- One of two cranks that lift the rear of a mower deck and pass the motion to the front.
- Datum: its pivot on the frame; (forward, up) in mm with its two bushes level. It swings from -23 to +18 degrees.
- At (0, 0) and at (130, 0), where the deck hangs: flanged bronze bushes, 20 mm outside, 8 mm long under the flange.
- At (0, 86): the actuator's fork, gap 8.6 mm, 8 mm pin, 22 mm deep behind the pin.
- At (0, -55): an M8 bolt for the tie rod to the front.
- At (44, 0): a 30 mm tube joins it to the crank on the other side, which must move with it.
- Load: the actuator stalls at 1.8 kN.
- Mud and spray. 1,000 a year.

The main forces act in one plane, so a flat plate does the job. The bushes and the actuator's fork both ask for 8 mm, and S235 is strong enough: at stall the upper arm carries 1.8 kN × 76 mm = 137 N m beside the pivot bore, about 60 MPa.

The shape follows the pins. A 48 mm boss surrounds the pivot and tapers to 36 mm at the deck's pin. Two arms run up and down from the pivot and narrow to 22 mm at their ends, so the upper one turns freely in the fork. Both pin holes are 8.3 mm.

The plate is laser-cut and tumbled. The two 20 mm bush seats are cut small and reamed in line only after the cross tube is welded in, because welding would pull finished bores out of line. The actuator's hole is present on both cranks, though only one has an actuator, so a single piece serves left and right. The seats stay free of powder.

The part in OpenSCAD (millimetres):

```openscad
// Rear crank.

$fn = 192;

CRANK_T = 8;
CRANK_ARM = 130;
CRANK_DOWN = 55;
CRANK_UP = 86;
CRANK_HOLE = 20;
PIN_D = 8;
PIN_HOLE = PIN_D + 0.3;

pins = [-CRANK_DOWN, CRANK_UP];

// Two circles and what lies between their tangents.
module link(a, ra, b, rb) {
    hull() {
        translate(a) circle(ra);
        translate(b) circle(rb);
    }
}

// Round holes of one size.
module holes(d, spots) {
    for (spot = spots)
        translate(spot) circle(d = d);
}

rotate([90, 0, 90])
    linear_extrude(CRANK_T, center = true)
        difference() {
            union() {
                link([0, 0], 24, [CRANK_ARM, 0], 18);
                for (z = pins)
                    link([0, 0], 22, [0, z], 11);
            }
            holes(CRANK_HOLE, [[0, 0], [CRANK_ARM, 0]]);
            holes(PIN_HOLE, [for (z = pins) [0, z]]);
        }
```
